- Carries the rotor of a 100 W servo motor and drives a belt pulley.
- Datum: motor flange face z = 0, z backward; output end at z = −25.
- Pulley: bore for 8 h6, key 3 × 3 × 14 centred at z = −16.5, M3 retaining screw 6 mm deep.
- A lip seal runs on 8 mm near z = 0.
- Bearings: 8 × 19 × 6 at z = 2 to 8, held both ways, with a 0.8 mm circlip in front; 6 × 15 × 5 from z = 44.5.
- Rotor core with end rings: bore 9.05, z = 11.5 to 39, slid on from behind and bonded to the shaft; its inward tab is 1.95 wide and reaches radius 3.85.
- Encoder hub: bore 5, from z = 52.3, M2 set screw at 53.9; the shaft must end before 55.8.
- Loads: 76 N radial at the key, 39 N axial, 0.95 N m, 5,000 rpm.
- 50,000 a year.

Diameters fall from a 10 mm collar toward both ends, so the core and rear bearing go on from behind and the front bearing sits against the collar. The shaft is turned from quenched and tempered 42CrMo4, the keyways milled, and the journals and the 8 mm output end ground between centres. Under the seal lip the wheel plunges without feed, as spiral marks would make the seal leak.

Bearing journals are 0.004 mm over size for a tight fit. Run-outs 1 mm wide and 0.15 mm deep let the wheel reach each shoulder. The front one is the most stressed section: 39 N at the rear bearing × 40 mm / 44.8 mm³ = 35 MPa in bending, or 39 MPa together with the 0.95 N m. The belt's pull reverses the bending at every turn, so fatigue decides: even three times as much at the run-out's sharp corner, about 120 MPa, is far below the 500 MPa or so that this steel bears in reversed bending.

The keyway is open at the end, 1.8 mm deep and 15.5 mm long. It leaves 0.7 mm over the M3 thread. The thread is cut 7 mm deep because the centre takes the first part of it. A 2 mm groove along the 9 mm seat takes the core's tab, and a flat 0.4 mm deep takes the hub's set screw.

CAD program (build123d, mm):

```python
"""Shaft."""

import math
from build123d import *

LEAD_IN = 0.3
THREADS = {2: (0.4, 1.6), 2.5: (0.45, 2.05), 3: (0.5, 2.5)}
FRONT_W = 6
FRONT_Z = 2
SHAFT_CLIP_D, SHAFT_CLIP_T = 7.6, 0.8  # DIN 471 ring and its groove
CLIP_PLAY = 0.1
SHEETS = 70
SHEET_T = 0.35
STACK_Z = 13
STACK_L = SHEETS * SHEET_T
STACK_END_Z = STACK_Z + STACK_L
SHAFT_D, SHAFT_OUT, TIP_CHAMFER = 8, 25, 0.5  # output end 8 h6
END_THREAD, END_THREAD_L = 3, 6
KEY_W = 3
KEYWAY_L = 15.5
KEYWAY_DEPTH = 1.8
JOURNAL_FIT, KEY_FIT = 0.004, 0.02  # journals k5, keyway P9
COLLAR_D = 10
CORE_SEAT_D = 9
NECK_D = 7.2
BALANCE_T = 1.5
TAB_W, TAB_R = 2, 3.75  # groove that drives the rotor sheets
REAR_BORE = 6
REAR_Z = 44.5
STUB_D, HUB_Z, SHAFT_END_Z, FLAT_R = 5, 52.3, 55.5, 2.1
UNDERCUT_W, UNDERCUT = 1, 0.15  # run-outs for the grinding wheel
HUB_L = 6
SET_SCREW_Z = 53.9


def turned(points):
    """A half section of (radius, z) points, to be revolved about z."""
    with BuildSketch(Plane.XZ) as section:
        Polygon(*points, align=None)
    return section.sketch


def drill_depth(d, thread_l):
    return thread_l + 2 * THREADS[d][0]


def tapped(d, thread_l):
    """A blind tapped hole, from z = 0 downward."""
    r, depth = THREADS[d][1] / 2, drill_depth(d, thread_l)
    with BuildPart() as hole:
        revolve(turned([(0, 0), (d / 2, 0), (d / 2, -thread_l), (r, -thread_l), (r, -depth), (0, -depth - r * math.tan(math.radians(20)))]), Axis.Z)
    return hole.part


KEY_END_Z = KEYWAY_L - KEY_W / 2 - SHAFT_OUT  # centre of the round end
CLIP_GROOVE_Z = FRONT_Z - 0.05 - SHAFT_CLIP_T - CLIP_PLAY
COLLAR_Z, CORE_Z, CORE_END_Z = FRONT_Z + FRONT_W, STACK_Z - BALANCE_T, STACK_END_Z + BALANCE_T + 0.5
CENTRE_D = (3.4, 2)  # centres at the output end and at the encoder end

r, c, u, end_hole = SHAFT_D / 2, LEAD_IN, UNDERCUT, tapped(END_THREAD, END_THREAD_L + 1)
front, rear = (SHAFT_D + JOURNAL_FIT) / 2, (REAR_BORE + JOURNAL_FIT) / 2
with BuildPart() as shaft:
    revolve(turned([
        (0, -SHAFT_OUT), (r - TIP_CHAMFER, -SHAFT_OUT), (r, TIP_CHAMFER - SHAFT_OUT),
        # Circlip groove, journals, core seat and encoder stub
        (r, CLIP_GROOVE_Z), (SHAFT_CLIP_D / 2, CLIP_GROOVE_Z), (SHAFT_CLIP_D / 2, CLIP_GROOVE_Z + SHAFT_CLIP_T + CLIP_PLAY),
        (front, CLIP_GROOVE_Z + SHAFT_CLIP_T + CLIP_PLAY), (front, COLLAR_Z - UNDERCUT_W), (r - u, COLLAR_Z - UNDERCUT_W), (r - u, COLLAR_Z),
        (COLLAR_D / 2, COLLAR_Z), (COLLAR_D / 2, CORE_Z), (CORE_SEAT_D / 2, CORE_Z), (CORE_SEAT_D / 2, CORE_END_Z - c),
        (CORE_SEAT_D / 2 - c, CORE_END_Z), (NECK_D / 2, CORE_END_Z), (NECK_D / 2, REAR_Z), (REAR_BORE / 2 - u, REAR_Z),
        (REAR_BORE / 2 - u, REAR_Z + UNDERCUT_W), (rear, REAR_Z + UNDERCUT_W), (rear, HUB_Z - 0.2), (REAR_BORE / 2 - 0.2, HUB_Z),
        (STUB_D / 2, HUB_Z), (STUB_D / 2, SHAFT_END_Z - c), (STUB_D / 2 - c, SHAFT_END_Z),
        (CENTRE_D[1] / 2, SHAFT_END_Z), (0, SHAFT_END_Z - CENTRE_D[1] / 2 / math.tan(math.radians(30)))]), Axis.Z)
    with Locations(Location((0, 0, -SHAFT_OUT), (180, 0, 0))):  # end thread with its centre
        add(end_hole, mode=Mode.SUBTRACT)
    revolve(turned([(0, -SHAFT_OUT), (CENTRE_D[0] / 2, -SHAFT_OUT), (0, CENTRE_D[0] / 2 / math.tan(math.radians(30)) - SHAFT_OUT)]), Axis.Z, mode=Mode.SUBTRACT)
    with BuildSketch(Plane.YZ.offset(r - KEYWAY_DEPTH)):
        SlotCenterPoint((0, -SHAFT_OUT), (0, KEY_END_Z), KEY_W - KEY_FIT)
    extrude(amount=KEY_W, mode=Mode.SUBTRACT)
    with BuildSketch(Plane.YZ.offset(TAB_R)):  # drive groove for the rotor sheets
        SlotCenterPoint((0, (STACK_Z + CORE_END_Z) / 2), (0, CORE_END_Z), TAB_W)
    extrude(amount=TAB_W, mode=Mode.SUBTRACT)
    with Locations((FLAT_R, 0, SET_SCREW_Z - 1.2)):  # flat for the hub's set screw
        Box(1, STUB_D, HUB_L, align=(Align.MIN, Align.CENTER, Align.MIN), mode=Mode.SUBTRACT)

result = shaft.part
```
